The rotating top of a drone's lift motor carries the magnet ring and the propeller. Take heights from the top of the upper bearing, whose inner ring is 17.1 mm outside. The magnet ring is 104 mm outside and 101 mm inside, and its upper rim stands at 5 mm; it runs 0.5 mm from the stator. The coils reach up to 0 mm near the ring. A 12 mm shaft, 12.04 mm where it is pressed into this part, passes through and seats its 16 mm head at 10 mm, the height on which the propeller's hub also sits. Four M4 screws hold the hub, at ±11 mm in both directions.

The motor gives up to 11 N m at 4,000 rpm, and the rotor lifts 247 N. The coils need cooling air; spray comes in with it. Production is 480 a year.

A 0.5 mm air gap makes concentricity the first concern. The shaft bore and the 100.96 mm register for the magnet ring can both be turned from the underside in one setting. I turn the bell from 6061-T6, then mill the vents and drill and tap the screw holes.

The plate is 5.5 mm thick, with its underside at 2.5 mm, clear of the coils. A central boss reaches down to the bearing's inner ring at 16.6 mm diameter, so it cannot touch the outer one. A 42 mm raised boss on top seats the hub and gives the M4 threads 7.5 mm of metal.

The ring is bonded. At 11 N m the force at its bore is 218 N, over some 630 mm² of register: 0.35 MPa, an easy load for adhesive.

Six vents between the boss and the rim let air over the coils. The spokes between them are about 11 mm wide. The bell is anodised, and balanced once the ring is in.

The model, in FreeCAD:

```python
"""Motor bell. The top of the upper bearing, from which the brief takes heights, lies at Z = 78."""

import math
import FreeCAD as App
import Part
from FreeCAD import Vector

MOTOR_D = 104
BEARING = (12, 28, 8)  # 6001
BEARING_Z = (44, 70)
RING_TO = 83
RING_BORE = 101
BELL_UNDER, BELL_FACE, BELL_TOP, BELL_BOSS, BELL_VENTS = 80.5, 86, 88, 42, 6
HUB_SCREW = 11
SIDES = (-1, 1)


def outline(corners, z):
    """A face at height z through corners (x, y, radius)."""
    points = [Vector(x, y, z) for x, y, _ in corners]
    stretches = []
    for k, (_, _, radius) in enumerate(corners):
        tip = points[k]
        come = (tip - points[k - 1]).normalize()
        go = (points[(k + 1) % len(points)] - tip).normalize()
        half = come.getAngle(go) / 2
        reach = radius * math.tan(half)
        middle = tip + (go - come).normalize() * (radius * (1 / math.cos(half) - 1))
        stretches.append([tip - come * reach, middle, tip + go * reach])
    edges = []
    for here, after in zip(stretches, stretches[1:] + stretches[:1]):
        edges.append(Part.Arc(*here).toShape())
        edges.append(Part.LineSegment(here[-1], after[0]).toShape())
    return Part.Face(Part.Wire(edges))


def on_axis(profile):
    """A half section of (radius, z) corners, to be revolved about Z."""
    points = [Vector(r, 0, z) for r, z in profile]
    return Part.Face(Part.makePolygon(points + points[:1]))


POST_TOP = BEARING_Z[1] + BEARING[2]
BELL_LOWER = [(8.3, POST_TOP), (8.3, BELL_UNDER), (RING_BORE / 2 - 0.4, BELL_UNDER), (RING_BORE / 2 - 0.02, BELL_UNDER + 0.5), (RING_BORE / 2 - 0.02, RING_TO), (MOTOR_D / 2, RING_TO)]
BELL_UPPER = [(BELL_BOSS / 2, BELL_TOP), (BELL_BOSS / 2, BELL_FACE), (MOTOR_D / 2 - 5, BELL_FACE), (MOTOR_D / 2, RING_TO + 1)]
BELL_LEAD_IN = [(BEARING[0] / 2 + 0.5, BELL_TOP), (BEARING[0] / 2, BELL_TOP - 0.5)]
HUB_SCREWS = [(u * HUB_SCREW, v * HUB_SCREW) for u in SIDES for v in SIDES]


def bell_vents():
    face = outline([(26, -9, 3.5), (41, -17, 3.5), (44, 0, 30), (41, 17, 3.5), (26, 9, 3.5)], BELL_UNDER)
    vent = face.extrude(Vector(0, 0, BELL_FACE - BELL_UNDER))
    return [vent.rotated(Vector(0, 0, 0), Vector(0, 0, 1), k * 360 / BELL_VENTS) for k in range(BELL_VENTS)]


section = on_axis([(BEARING[0] / 2, POST_TOP), *BELL_LOWER, *BELL_UPPER[::-1], *BELL_LEAD_IN])
bell = section.revolve(Vector(0, 0, 0), Vector(0, 0, 1), 360)
holes = [Part.makeCylinder(4 / 2, BELL_TOP - POST_TOP + 1, Vector(x, y, POST_TOP)) for x, y in HUB_SCREWS]
for tool in bell_vents() + holes:
    bell = bell.cut(tool)

result = bell.removeSplitter()
Part.show(result)
```
